An operator sits on a high stool or stands at a press whose stand is also its electrical cabinet. A recess in the front gives leg room. Your part is the recess's ceiling and back, and it keeps shoes and dust out of the cabinet.

Measure depth from the stand's front face and height from the ground. The legs need at least 450 mm of width, and 150 mm of depth at the feet.

- The recess's side walls are 502 mm apart.
- The front sheet, 2.66 mm thick, is cut out up to a height of 547.4 mm.
- A 60 mm tube runs across behind it, from 38 to 98 mm deep, with its underside at 550.1 mm.
- The stand's floor sheet has its underside at 140.4 mm, and its edge is 192.7 mm deep.

Expect only kicks and knocks from the stool. Volume is 150 a year, used indoors.

One strip of 2.66 mm S235 sheet, laser-cut and folded three times, makes ceiling, upper wall, slope and lower wall. No weld then crosses the surface that knees and shoes touch, and the folds stiffen it against kicks.

It is 502 mm wide, to fit between the side walls. The ceiling starts behind the front sheet at 547.4 mm, level with the cut-out, and its upper face lies against the tube. The upper wall is 75 mm deep, so the first fold comes under that tube.

From a height of 482 mm the sheet slopes back to a depth of 190 mm at 359 mm, then drops straight to the floor's underside. That gives the feet 40 mm more than the 150 mm asked. The back of the lower wall meets the floor's edge at 192.7 mm, where it is welded.

The fold above the slope has a 5.7 mm outer radius, so no sharp edge meets the legs.

CAD program (CadQuery, mm):

```python
"""Knee wall."""

import cadquery as cq

stand_top = 618
caster_h = 115
foot_t = 25.4
stand_bottom = caster_h + foot_t
skin = 2.66
skin_r = 3
top_t = 7.94
tube = 60
under_top = stand_top - top_t
under_rail = under_top - tube
knee_w, knee_top = 502, under_rail - skin
knee_near, knee_far, knee_upper, knee_lower = 75, 190, 482, 359


def folded(path, t):
    """Corners of a bent sheet's section. The path is one face, with the inside radius at each bend; the metal lies to its left."""
    ways = [(cq.Vector(*b[:2]) - cq.Vector(*a[:2])).normalized() for a, b in zip(path, path[1:])]
    near, far = [], []
    for point, a, b in zip(path, [ways[0], *ways], [*ways, ways[-1]]):
        other = cq.Vector(*point[:2]) + cq.Vector(-a.y - b.y, a.x + b.x) * (t / (1 + a.dot(b)))
        turns_left = a.cross(b).z > 0
        near.append((*point[:2], *(r + t * turns_left for r in point[2:])))
        far.append((other.x, other.y, *(r + t * (not turns_left) for r in point[2:])))
    return near + far[::-1]


def across(points, width):
    """A solid from a (y, z) or (y, z, radius) outline, centred on x = 0."""
    body = (
        cq.Workplane("YZ")
        .workplane(offset=-width / 2)
        .polyline([p[:2] for p in points])
        .close()
        .extrude(width)
    )
    for y, z, radius in (p for p in points if len(p) == 3):
        body = body.edges("|X").edges(cq.selectors.NearestToPointSelector((0, y, z))).fillet(radius)
    return body


result = across(
    folded([(skin, knee_top), (knee_near, knee_top, skin_r), (knee_near, knee_upper, skin_r),
            (knee_far, knee_lower, skin_r), (knee_far, stand_bottom)], skin),
    knee_w,
)
```
